- Carries a geared motor, a bracket and two sensors above a 55-tooth gear, inside a sealed can.
- Datum: the gear's axis.
- Seat: a rim with a 140 mm recess, 2 mm deep, open inside 122 mm. M4 threads on a 65.5 mm radius at 60°, 120°, 240° and 300°.
- Gearhead: 36 mm pilot, 3 mm long, centred at x = 38.5, with four M4 threads on a 23 mm radius at 45° to x. Its 22-tooth pinion hangs below.
- Centre: a plastic cable bush is pressed into 20 mm.
- Gear sensor: M8 × 1 barrel at (0, 24.5).
- M4 screws from above: bracket at (-32, ±30), inclinometer at (-13, -44) and (17, -44).
- Load: 16 N m from the gearhead, and 1,550 N sideways from the teeth.
- Dry; 5 a year.

This is a flat plate whose one critical distance is from the gear's axis to the motor's. The laser cuts a blank from 6 mm 6061, 142 mm across, since its own edge strays by about 0.1 mm, more than the rim allows. The mill then cuts the motor's seat and every hole. Screws through the motor's holes and the cable hole take over from the clamps, and the mill cuts the edge to 139.9 mm, to drop into the rim. The blank is not moved in between, so seat, holes and edge lie true to one another. The disc's edge centres them on the gear's axis, with 0.05 mm of play a side in the rim.

The teeth push 1,550 N into the pilot. Its bore has a 0.5 mm lead-in, so 2.5 mm of the pilot bears: over 36 × 2.5 mm that is 17 MPa. Between the cable hole and the seat 10.5 mm of metal remains. The gearhead's torque asks 16 N m / (4 × 23 mm) = 174 N of each screw.

At 6 mm thick, an M4 thread is one and a half diameters long, so bracket and inclinometer screw straight in without nuts that nobody could reach. The sensor's M8 × 1 thread goes right through, so its gap to the vane on the gear can be set. In the dry can the plate stays bare.

The part in CadQuery (millimetres):

```python
"""Motor deck."""

import math
import cadquery as cq

CLEAR = {3: 3.4, 4: 4.5, 5: 5.5, 6: 6.6, 8: 9, 10: 11}  # ISO 273 medium
LEAD_IN = 0.5
DECK_D = 140
DECK_T = 6
DECK_BOLTS = 65.5
SLEW_BORE = 18
GEAR_TEETH = 55
PINION_TEETH = 22
HOME_R = 24.5
CENTRES = (GEAR_TEETH + PINION_TEETH) / 2
HEAD_PILOT = 36
HEAD_BOLTS = 23
BRACKET_X = -45
BRACKET_FOOT = 22
BRACKET_BOLTS = 30
LEVEL_AT = (2, -44)
LEVEL_BOLT = 15


def polar(r, angle):
    return (r * math.cos(math.radians(angle)), r * math.sin(math.radians(angle)))


def circle(r, angles=(45, 135, 225, 315), x=0):
    """Places on a bolt circle."""
    return [(x + polar(r, a)[0], polar(r, a)[1]) for a in angles]


DECK_SCREWS, DECK_HOLE, HOME_AT = (60, 120, 240, 300), SLEW_BORE + 2, (0, HOME_R)
BRACKET_SCREW_X = BRACKET_X + BRACKET_FOOT - 9

deck = (
    cq.Workplane("XY")
    .circle((DECK_D - 0.1) / 2)
    .extrude(DECK_T)
    .faces(">Z")
    .workplane(origin=(0, 0, DECK_T))
    .pushPoints([(0, 0)])
    .cskHole(DECK_HOLE, DECK_HOLE + 2 * LEAD_IN, 90)
    .pushPoints([(CENTRES, 0)])
    .cskHole(HEAD_PILOT, HEAD_PILOT + 2 * LEAD_IN, 90)
    .pushPoints(circle(HEAD_BOLTS, x=CENTRES) + circle(DECK_BOLTS, DECK_SCREWS))
    .hole(CLEAR[4])
    .pushPoints([spot for s in (-1, 1) for spot in ((BRACKET_SCREW_X, s * BRACKET_BOLTS), (LEVEL_AT[0] + s * LEVEL_BOLT, LEVEL_AT[1]))])
    .hole(4)
    .pushPoints([HOME_AT])
    .hole(8)  # M8 x 1
)

result = deck
```
